Two rows of battery cells stand side by side in a steel trough. Each row has eight cells in metal cans, 174 mm wide and 200 mm high, and is 446 mm long once it has been clamped from the end. There are 5 mm between the rows and 5 mm between each row and the trough's wall.

Fill those three gaps with something that stops the cells from rattling and keeps the cans from touching each other or the steel. The cells are lowered in from above after your piece is in place. The end clamp must press on the cells and not on your piece. In a hard stop both rows lean on it with about 400 N. It sees damp air but no standing water. 180 a year.

Closed-cell foam insulates, takes up no water and follows the cans' tolerances, so one soft sheet answers all three wishes.

It is 6 mm thick for a 5 mm gap. Squeezed by 1 mm it has no rattle left, but a cell does not slide down past the bare foam by its own weight. At that squeeze soft EPDM foam presses with about 25 kPa, which is 270 N on a can's side of 54 x 200 mm. With a friction of 0.5 the foam on both sides holds a cell back with 270 N, and the cell weighs only 40 N. So lay polyester film, 0.1 mm thick, over the foam before the cells go in, and leave it there. At a friction of about 0.2 the drag falls to 110 N, and a push of 70 N by hand sends the cell home.

Height is 200 mm, the full height of the cans, so no bare metal faces the steel. Length is 445 mm, 1 mm less than the clamped row, which keeps the end clamp's force on the cells.

Over 445 x 200 mm a push of 400 N is only 4.5 kPa, so the foam barely gives in a hard stop.

The piece is a plain rectangle, laser-cut from sheet, and all three gaps take the same one.

CAD program (FreeCAD, mm):

```python
"""Side pad."""

import FreeCAD as App
import Part
from FreeCAD import Vector

CELL = (54, 174, 200)
CELLS_IN_ROW = 8
FOAM_T, GASKET_T = 3, 2  # closed-cell EPDM, free and squeezed
PAD_H = CELL[2]
SIDE_PAD_T = 6
CELL_PITCH = CELL[0] + GASKET_T
ROW_L = CELLS_IN_ROW * CELL_PITCH - GASKET_T

pad_l = ROW_L - FOAM_T + GASKET_T
pad = Part.makeBox(pad_l, PAD_H, SIDE_PAD_T, Vector(-pad_l / 2, -PAD_H / 2, -SIDE_PAD_T / 2))

result = pad
Part.show(result)
```
